Fingers and dust must be kept out of the elbow of a spring-balanced lamp arm. This part closes one side of it, and a mirrored one the other. Heights count from the arm's middle plane; positions (x, y) from a point on the cover's line of symmetry, 23 mm in from its long edge, with x along that edge and y toward it. A steel plate lies from 11 to 13 mm high. On it stand four pivots at (25.6, 3.3), (13.8, −30.7), (−22.4, −2.9) and (−1.5, −32.2), with 15 mm disc springs and bolts that reach 18.3 mm on one side of the arm and 19.5 mm on the other. The plate has a round 4.2 mm hole at (3, −14) and two 4.2 × 5.2 mm slots at (−12, 13) and (12, 13), which point at it. Below the plate, links 20 mm wide overall swing through 115° each and must pass freely. The pivots' nuts are reset now and then, so the cover has to come off by hand. 20,000 a year of each hand.

A shell with its own fasteners is work for injection moulding, so this is white ABS with 1.8 mm walls, 1.5° of draft and a 5 mm edge radius.

The top is 22.2 mm high. Its inside, at 20.4 mm, clears the longer bolt ends by 0.9 mm, so one form, mirrored, serves both sides. The outline is a rounded trapezoid that leaves about 8 mm round the lower pivots, enough for the 7.5 mm radius of the disc springs. Below 11 mm the rim is cut away wherever the links sweep, and reaches the middle plane only along the top.

Three split pegs snap into the plate. The one in the round hole locates the cover, and the slots take up moulding scatter. Each peg's slit points at the first peg, so its barbs catch the long sides of the slot. The barbs stand out 0.28 mm and have 35° ramps, which should let go at some 20 N; to be tested. The outer face has a raised field with two round reliefs.

The part in FreeCAD (millimetres):

```python
"""Elbow cover, with its origin on the pivot at (25.6, 3.3), in the arm's middle plane.

The point from which the brief's positions count is ELBOW_MIDDLE, and their axes are turned by ELBOW_TURN.
"""

from math import atan2, degrees, radians, sqrt, tan
import FreeCAD as App
import Part
from FreeCAD import Vector

PLATE_T = 2
PLATE_IN = 11
PLATE_OUT = PLATE_IN + PLATE_T
COVER_HIGH, COVER_WALL, COVER_EDGE, RELIEF, RELIEF_R = 22.2, 1.8, 5, 0.5, 11
PEG_D, PEG_WIDE, PEG_BARB, PEG_SLIT, PEG_TIP = 4.25, 3, 0.28, 1.7, 9
ELBOW_MIDDLE = (-24.5, 8)
ELBOW_TURN = -25.5
ELBOW_OUTLINE = [(-20, -42.5, 14), (20, -42.5, 14), (50, 23, 21), (-50, 23, 21)]  # about ELBOW_MIDDLE, as are the next two
ELBOW_RELIEFS = [(-18.5, 1), (18.5, 1)]
ELBOW_PEGS = [(3, -14), (-12, 13), (12, 13)]
ELBOW_SLOT = [(-90, -60), (40, -60), (40, 12), (0, 12), (-38, 22), (-48, 55), (-90, 55)]

ORIGIN, UP = Vector(0, 0, 0), Vector(0, 0, 1)


def moved_in(points, inset):
    """Anticlockwise points, the sides between them moved in by inset."""
    result = []
    for before, here, after in zip(points[-1:] + points, points, points[1:] + points):
        a, b = (here - before).normalize(), (after - here).normalize()
        result.append(here + Vector(0, 0, inset).cross(a + b) * (1 / (1 + a.dot(b))))
    return result


def flat(ring):
    """The plane face with the corners in ring."""
    return Part.Face(Part.makePolygon(ring + ring[:1]))


def polyhedron(base, top):
    """The solid between two rings with as many corners."""
    sides = [[a, b, d, c] for a, b, c, d in zip(base, base[1:] + base, top, top[1:] + top)]
    return Part.Solid(Part.Shell([flat(ring) for ring in [base, top] + sides]))


def tapered_box(x, y, start, end, angle):
    """A box of x by y at z = start, which narrows by its draft toward z = end."""
    inset = abs(end - start) * tan(radians(angle))
    rings = []
    for a, b, z in [(x / 2, y / 2, start), (x / 2 - inset, y / 2 - inset, end)]:
        rings.append([Vector(-a, -b, z), Vector(a, -b, z), Vector(a, b, z), Vector(-a, b, z)])
    return polyhedron(*rings)


def drafted(circles, height, angle):
    """The outline around anticlockwise circles (centre, radius), raised by height, its sides drafted by angle."""
    lift, inset = UP * height, height * tan(radians(angle))
    following = circles[1:] + circles[:1]

    # The outward normals of the straight sides, each from one circle to the next
    normals = []
    for (c1, r1), (c2, r2) in zip(circles, following):
        along = c2 - c1
        lean = (r1 - r2) / along.Length
        along.normalize()
        normals.append(along * lean + along.cross(UP) * sqrt(1 - lean ** 2))

    faces, base, top = [], [], []
    for (c1, r1), (c2, r2), before, after in zip(circles, following, normals[-1:] + normals, normals):
        start = degrees(atan2(before.y, before.x))
        turn = (degrees(atan2(after.y, after.x)) - start) % 360
        slope = Part.makeLine(c1 + before * r1, c1 + lift + before * (r1 - inset))
        faces.append(slope.revolve(c1, UP, turn))

        a, b = c1 + after * r1, c2 + after * r2
        c, d = c1 + lift + after * (r1 - inset), c2 + lift + after * (r2 - inset)
        faces.append(flat([a, b, d, c]))
        base += [Part.makeCircle(r1, c1, UP, start, start + turn), Part.makeLine(a, b)]
        top += [Part.makeCircle(r1 - inset, c1 + lift, UP, start, start + turn), Part.makeLine(c, d)]

    faces += [Part.Face(Part.Wire(base)), Part.Face(Part.Wire(top))]
    return Part.Solid(Part.Shell(faces))


def turned(*profile):
    """The profile (r, z) revolved about z."""
    return flat([Vector(r, 0, z) for r, z in profile]).revolve(ORIGIN, UP, 360)


def pillow(outline, inset):
    corners = [Vector(x, y, 0) for x, y, _ in outline]
    circles = [(moved_in(corners, radius)[i], radius - inset) for i, (_, _, radius) in enumerate(outline)]
    height = COVER_HIGH - inset
    body = drafted(circles, height, 1.5)
    rim = [edge for edge in body.Edges if edge.BoundBox.ZMin > height - 0.1]
    return body.makeFillet(COVER_EDGE - inset, rim)


def link_slot(outline):
    """The outline from z = 0 to the plate, its sides drafted by 2 degrees."""
    base = [Vector(x, y, 0) for x, y in outline]
    top = [p + Vector(0, 0, PLATE_IN) for p in moved_in(base, PLATE_IN * tan(radians(2)))]
    return polyhedron(base, top)


def peg_slit():
    return tapered_box(PEG_WIDE + 1.2, PEG_SLIT, PEG_TIP - 0.5, COVER_HIGH - 1, 0.6)


def snap_peg():
    """Split, with a barb behind the plate; its 35 degree ramp lets go at a pull of some 20 N on the cover, so that the pivots' nuts can be set."""
    r, crest = PEG_D / 2, PLATE_IN - PEG_BARB / tan(radians(35))
    peg = turned((0, PEG_TIP), (r - 0.4, PEG_TIP), (r + PEG_BARB, crest - 0.2), (r + PEG_BARB, crest), (r, PLATE_IN),
                 (r, PLATE_OUT), (r + 0.4, PLATE_OUT), (r + 0.5, COVER_HIGH), (0, COVER_HIGH))
    flats = tapered_box(PEG_WIDE, 6, COVER_HIGH, PEG_TIP - 0.5, 1)
    return peg.common(flats).cut(peg_slit())


def cover(outside, room, reliefs, pegs, island):
    """A shell with a raised field and two round reliefs, and pegs that snap into the plate."""
    # Each peg is turned so that its slit points at the first, and its barbs catch the sides of its slot.
    x0, y0 = pegs[0]
    hollow = room
    for x, y in pegs:
        turn = degrees(atan2(y - y0, x - x0))
        hollow = hollow.cut(snap_peg().rotated(ORIGIN, UP, turn).translated(Vector(x, y, 0)))

    field = drafted([(Vector(x, y, COVER_HIGH - 1), island + 1) for x, y in reliefs], 1 + RELIEF, 45)
    shell = outside.fuse(field)
    for x, y in reliefs:
        r = RELIEF_R - 0.75
        relief = Part.makeCone(r + RELIEF * tan(radians(55)), r, RELIEF, Vector(x, y, COVER_HIGH + RELIEF))
        shell = shell.fuse(relief)
    return shell.cut(hollow)


def make_elbow_cover():
    return (
        cover(pillow(ELBOW_OUTLINE, 0), pillow(ELBOW_OUTLINE, COVER_WALL), ELBOW_RELIEFS, ELBOW_PEGS, 15)
        .rotated(ORIGIN, UP, ELBOW_TURN)
        .translated(Vector(*ELBOW_MIDDLE, 0))
        .cut(link_slot(ELBOW_SLOT))
        .removeSplitter()
    )


result = make_elbow_cover()
Part.show(result)
```
